- Closes one end of a chiller's lower housing, joins base to deck and passes the cooling air. The same part serves the front and, turned round, the rear.
- Datum, mm: centre plane, bench, wall's outer face (depth inward).
- Base: sides 193 apart inside, bends ending 13 up; screws 16 and 34 deep, 25 up.
- Deck: 190 wide outside, underside 226 up, end face 10 deep, lowered in with its drain valve fitted; screws 24 deep, 242 and 270 up.
- Condenser (front): against the inner face, screws 84 off centre, 58 and 198 up. Its tube bends pass the right side from 12.4 deep, 34 to 222 up.
- Drain valve: central, 22 across, 241 up; spout 32 to one side.
- Grille: front filter 146 wide, 50 to 226 up; magnets 64 off centre, 262 up.
- A 10 mm foam strip seals each side.
- Screws: 4.2 mm tapping, driven through the base into the wall, and through the wall into deck and condenser.
- Carrying load: at most 160 N. Dry, warm air; no 12 mm finger may enter.
- 4,000 a year.

The wall has to tie two trays together, breathe, and hold a magnet. That points to 1.5 mm galvanised steel, lasered and folded: the place is dry, and the magnets need a magnetic sheet.

It is a channel 193 mm wide. Its sides fit inside the base and outside the deck, so both joints are screwed from the side. At 160 N the four deck screws take 40 N each. The lower edge is 13.5 mm up, just clear of the base's bends.

The sides are 42 mm deep at head and foot, where the screws sit. Between 33 and 232 mm up they shrink to 12 mm, so the condenser's bends can pass. That still carries the 10 mm foam strip.

Air passes 39 upright slots of 8 x 48 mm, about 39 x 370 = 14,400 mm². At the front they all lie behind the filter, and 8 mm stops a finger.

A notch 96 mm wide is open at the top, so the deck comes down with its drain valve in place. Steel remains beside it for the magnets. The deck's end face, 8.5 mm behind the wall, keeps a finger out there.

CAD program (CadQuery, mm):

```python
"""End wall, as fitted at the front.

x = 0 is the centre plane and z = 0 the bench; y runs inward from the housing's end, so the wall's outer face lies at y = 26.
"""

import cadquery as cq

WIDTH = 220
SHEET = 1.5
END = 25
WAIST_X = 95
HALF = WIDTH / 2
CLEAR = 4.5
PILOT = 3.3
BASE_Z, BASE_TOP, WALL_Y, WALL_TOP = 10, 32, END + 1, 280
DECK_Z = 226
WALL_X = WAIST_X + SHEET
BASE_SCREWS, DECK_SCREWS = [(42, 25), (60, 25)], [(50, 242), (50, 270)]  # y from the end, z
VENT_Z, VENT_GRID = 135, (11, 53, 13, 3)
CORE_Z = 128
CORE_SCREWS = [(x, CORE_Z + z) for x in (-84, 84) for z in (-70, 70)]


def front(y):
    """The plane at y as seen from the front; it faces the viewer."""
    return cq.Workplane("XZ", origin=(0, y, 0))


def block(x0, x1, y0, y1, z0, z1):
    return cq.Workplane("XY").box(x1 - x0, y1 - y0, z1 - z0, centered=False).translate((x0, y0, z0))


low, reach = BASE_Z + 3.5, 68
outside = block(-WALL_X, WALL_X, WALL_Y, reach, low, WALL_TOP).edges("|Z and <Y").fillet(2 * SHEET)
inside = block(-WAIST_X, WAIST_X, WALL_Y + SHEET, reach, low, WALL_TOP).edges("|Z and <Y").fillet(SHEET)

vents = front(WALL_Y).center(0, VENT_Z).rarray(*VENT_GRID).slot2D(48, 8, 90).extrude(-SHEET)
notch = (
    front(WALL_Y)
    .center(0, WALL_TOP)
    .rect(96, 2 * (WALL_TOP - DECK_Z - 1))
    .extrude(-SHEET)
    .edges("|Y")
    .fillet(5)
)
core_holes = front(WALL_Y).pushPoints(CORE_SCREWS).circle(CLEAR / 2).extrude(-SHEET)
base_holes = cq.Workplane("YZ").pushPoints(BASE_SCREWS).circle(PILOT / 2).extrude(HALF, both=True)
deck_holes = cq.Workplane("YZ").pushPoints(DECK_SCREWS).circle(CLEAR / 2).extrude(HALF, both=True)

result = (
    outside.cut(inside)
    .cut(block(-HALF, HALF, WALL_Y + 12, reach, BASE_TOP + 1, DECK_Z + 6))  # the condenser's bends pass here
    .cut(vents)
    .cut(notch)  # for the drain valve
    .cut(core_holes)
    .cut(base_holes)
    .cut(deck_holes)
)
```
